Rear cover of a small robot's head, removable to reach lamps and wiring; 100 a year. Datum: neck axis at half the head's height; y rearward, z up; mm.

- Front half: open rim at y -12, outline 116 x 67 with corners of 19.5, wall 2. Screw bosses end at y -12, x ±48, z 0, with pilots 7 deep for 2 x 8 screws.
- Neck post: 15 wide, y -12 to -4, comes up through the head's underside at z -33.5.
- Eight wires, bundled 5 x 2.5, leave through the underside near x -24. Their cable tie, 7 x 7.6 round the bundle with its head, must not pull through.
- Loudspeaker: 20 across, 4 deep, with a 1.6 rim, stuck in on the x -24 side facing rearward. Its cone must not touch anything.
- Indoors; handled by pupils.

The cover closes an existing outline, so it continues the 116 x 67 shape and rounds off 17 mm behind the seam, with 2 mm walls that thicken to 3.5 at the seam to carry the lip. A lip 1.3 thick and 3 long enters the front half with a gap of 0.2 at the seam and 0.4 at its tip, and aligns the two.

Two 8.6 bosses run from the back wall to the seam. The screw heads sink until 3 mm is left under them, so an 8 mm screw puts 5 mm into the front half. Two screws free the cover, but it stays on the speaker's two soldered wires, so it is laid aside and not pulled away.

Both openings in the underside start at the seam, so the cover slides on past post and wires. The wire notch is 7 x 5.5: the bundle passes, but the tie round it, 7.6 deep with its head, doesn't.

A ring seats the speaker 1 mm off the wall, which keeps the cone free, behind a grille of nineteen 2.2 holes. PLA is printed on its back, so that lip, bosses and seat stand upright. The outer rounding overhangs by more than 45° in its lowest 5.7 mm and needs support there.

The model, in build123d:

```python
"""Head back."""

from build123d import *

LEFT, RIGHT = 1, -1
SIDES = (LEFT, RIGHT)
WALL = 2  # both halves of the head
SLIDE_FIT = 0.2  # a side
LEAD_IN = 0.4
HEAD_W, HEAD_H, HEAD_R = 116, 67, 19.5
HEAD_D = 67
FACE = -62
SEAM = -12
LIP_T, LIP_L, LIP_GAP = 1.3, 3, 0.4
COVER_SCREW_X, COVER_BOSS_D = 48, 8.6
WIRE_NOTCH_X = -24
WIRE_NOTCH_W, WIRE_NOTCH_D = 7, 5.5
SPEAKER_X, GRILLE_D, GRILLE_PITCH = -24, 2.2, 3.4
NECK_W = 15
NECK_T = 8
YOKE_T = 3
CLEAR_D = 2.3
DRIVER_D = 4.6
SPEAKER_D = 20
SPEAKER_RIM = 1.6
SPEAKER_SEAT = 1  # keeps the cone off the wall


def facing(y):
    """The plane across the robot at y, with x and z as its axes; it looks forward."""
    return Plane.XZ.offset(-y)


def between(u0, u1, v0, v1, radius=0, mode=Mode.ADD):
    """A rectangle by its edges, in the sketch at hand."""
    with Locations(((u0 + u1) / 2, (v0 + v1) / 2)):
        if radius:
            RectangleRounded(abs(u1 - u0), abs(v1 - v0), radius, mode=mode)
        else:
            Rectangle(abs(u1 - u0), abs(v1 - v0), mode=mode)


def skull(inset):
    with BuildPart() as body:
        with Locations((0, FACE + HEAD_D / 2, 0)):
            Box(HEAD_W - 2 * inset, HEAD_D - 2 * inset, HEAD_H - 2 * inset)
        fillet(body.edges(), HEAD_R - inset)
    return body.part


back, lip = FACE + HEAD_D, WALL + LIP_GAP
outline = lambda inset: (HEAD_W - 2 * inset, HEAD_H - 2 * inset, HEAD_R - inset)
with BuildPart() as room:
    with BuildSketch(facing(SEAM - LIP_L)):
        RectangleRounded(*outline(lip + LIP_T))
        with GridLocations(2 * COVER_SCREW_X, 0, 2, 1):
            Circle(COVER_BOSS_D / 2, mode=Mode.SUBTRACT)
    extrude(amount=-HEAD_R - LIP_L)
    add(skull(WALL), mode=Mode.INTERSECT)
with BuildPart() as cover:
    add(skull(0))
    split(bisect_by=facing(SEAM), keep=Keep.BOTTOM)
    add(room.part, mode=Mode.SUBTRACT)
    with BuildSketch(facing(SEAM)):  # lip
        RectangleRounded(*outline(lip))
        RectangleRounded(*outline(lip + LIP_T), mode=Mode.SUBTRACT)
    extrude(amount=LIP_L)
    chamfer(cover.faces().sort_by(Axis.Y)[0].outer_wire().edges(), LEAD_IN)
    with BuildSketch(Plane.XY.offset(-HEAD_H / 2)):  # notches for the neck and the wires
        between(-NECK_W / 2 - LIP_GAP, NECK_W / 2 + LIP_GAP, SEAM - 2 * LIP_L, SEAM + NECK_T + LIP_GAP)
        between(WIRE_NOTCH_X - WIRE_NOTCH_W / 2, WIRE_NOTCH_X + WIRE_NOTCH_W / 2, SEAM - 2 * LIP_L, SEAM + WIRE_NOTCH_D, WALL)
    extrude(amount=HEAD_R, mode=Mode.SUBTRACT)
    with BuildSketch(facing(back - WALL)):  # speaker's seat
        with Locations((SPEAKER_X, 0)):
            Circle(SPEAKER_D / 2 + WALL)
            Circle(SPEAKER_D / 2 - SPEAKER_RIM, mode=Mode.SUBTRACT)
    extrude(amount=SPEAKER_SEAT + 1.5)
    with BuildSketch(facing(back - WALL - SPEAKER_SEAT)):
        with Locations((SPEAKER_X, 0)):
            Circle(SPEAKER_D / 2 + SLIDE_FIT)
    extrude(amount=WALL, mode=Mode.SUBTRACT)
    with BuildSketch(facing(back)):  # grille
        with Locations((SPEAKER_X, 0)):
            Circle(GRILLE_D / 2)
            for ring in (1, 2):
                with PolarLocations(ring * GRILLE_PITCH, 6 * ring):
                    Circle(GRILLE_D / 2)
    extrude(amount=WALL, mode=Mode.SUBTRACT)
    with Locations(*[Pos(s * COVER_SCREW_X, back, 0) * Rot(-90, 0, 0) for s in SIDES]):
        CounterBoreHole(CLEAR_D / 2, DRIVER_D / 2, back - SEAM - YOKE_T, back - SEAM)

result = cover.part
```
